Two side brushes on a small robot vacuum must turn opposite ways from one shaft. We want a single piece, used twice, that meshes with its twin and also drives a belt. That makes 400,000 a year.

Heights are from the gearbox's top:
- Place A: driven shaft, 2.0 mm and knurled, with a 3.2 mm shoulder at 0.2 and its end at 5.4. The piece is pressed on.
- Place B: 13.0 mm away, a smooth fixed pin of 1.75 mm. Its head's underside is at 5.55. The piece runs free.
- Belts: 1.2 mm square rubber, centred at 3.9. Each drives a brush pulley with a 13.8 mm groove, at half speed.
- Free room: 10 mm round each axis, apart from the twin, and 7.0 high.

Speed is 233 rpm, and each brush takes about 1 mN·m here. Expect some dust.

One bore has to do two jobs. At 1.92 mm it grips the knurled 2.0 shaft at A and runs with 0.17 of play on the 1.75 pin at B, so one mould serves both places. Acetal suits both the teeth and the running bore.

Equal gears 13 mm apart need a pitch diameter of 13: 26 teeth of module 0.5, 2.2 mm tall. Tooth force is only 1 / 6.5 = 0.15 N.

The belt sits above the teeth. Measured to the belt's middle, the brush pulley is 15 mm across, so half speed needs 7.5 here, which makes the groove 6.3. Its flanges are 8.9 mm across and its sides open outward a little, which also lets the mould's two slides draw. In all the piece is 5.2 mm high, so at B it keeps 0.35 of end play under the pin's head.

The part in CadQuery (millimetres):

```python
"""Gear pulley, as it sits at place A. Heights here are from the floor, with the gearbox's top at 31.6."""

import math
import cadquery as cq

LEAD = 0.3  # lead-in chamfers
SHAFT_D = 2.0
PRESS_FIT = 0.08
PRESS_D = SHAFT_D - PRESS_FIT
MODULE = 0.5
PRESSURE_ANGLE = 20.0
BACKLASH = 0.1
PULLEY_TEETH = 26
Z_BELT = 35.5
BELT = 1.2
SMALL_GROOVE_D = 6.3
GROOVE_DEPTH = 1.3
Z_PULLEY_TEETH, Z_PULLEY = 31.8, (34.0, 37.0)


def polar(r, degrees):
    return r * math.cos(math.radians(degrees)), r * math.sin(math.radians(degrees))


def half_tooth(teeth, shift, r):
    """Half the angle, in degrees, that an involute tooth spans at radius r."""
    pitch_r, pressure = MODULE * teeth / 2, math.radians(PRESSURE_ANGLE)
    involute = lambda a: math.tan(a) - a
    thick = MODULE * (math.pi / 2 + 2 * shift * math.tan(pressure)) - BACKLASH / 2
    return math.degrees(thick / 2 / pitch_r + involute(pressure) - involute(math.acos(min(1, pitch_r * math.cos(pressure) / r))))


def tip_r(teeth, shift):
    return MODULE * (teeth / 2 + 0.95 + shift)


def flank_radii(teeth, shift):
    """Root, start of the involute, its middle and the tip."""
    root, tip = MODULE * (teeth / 2 - 1.25 + shift), tip_r(teeth, shift)
    start = max(root + 0.1, MODULE * teeth / 2 * math.cos(math.radians(PRESSURE_ANGLE)))
    return root, start, (start + tip) / 2, tip


def spur(teeth, shift, z0):
    """A spur gear's outline at height z0, with a tooth on +x."""
    radii = flank_radii(teeth, shift)
    point = lambda k, side, i: polar(radii[i], k * 360 / teeth + side * half_tooth(teeth, shift, radii[i]))
    gear = cq.Workplane("XY", origin=(0, 0, z0)).moveTo(*point(0, -1, 0))
    for k in range(teeth):
        gear = (
            gear.lineTo(*point(k, -1, 1))
            .threePointArc(point(k, -1, 2), point(k, -1, 3))
            .lineTo(*point(k, 1, 3))
            .threePointArc(point(k, 1, 2), point(k, 1, 1))
            .lineTo(*point(k, 1, 0))
        )
        if k < teeth - 1:
            gear = gear.lineTo(*point(k + 1, -1, 0))
    return gear.close()


def groove_rim(d):
    """The profile of a pulley's two flanges and its groove, from the bottom up."""
    r, half = d / 2, BELT / 2 + 0.05
    side = [(r + GROOVE_DEPTH, Z_PULLEY[1] - Z_BELT), (r + GROOVE_DEPTH, half + 0.15), (r, half)]
    return [(x, Z_BELT - z) for x, z in side] + [(x, Z_BELT + z) for x, z in side[::-1]]


pulley = (
    cq.Workplane("XZ")
    .polyline([(0, Z_PULLEY[0]), *groove_rim(SMALL_GROOVE_D), (0, Z_PULLEY[1])])
    .close()
    .revolve(360, (0, 0, 0), (0, 1, 0))
)

result = (
    spur(PULLEY_TEETH, 0, Z_PULLEY_TEETH)
    .extrude(Z_PULLEY[0] - Z_PULLEY_TEETH)
    .union(pulley)
    .faces("<Z")
    .workplane(origin=(0, 0, 0))
    .cskHole(PRESS_D, PRESS_D + 2 * LEAD, 90)
)
```
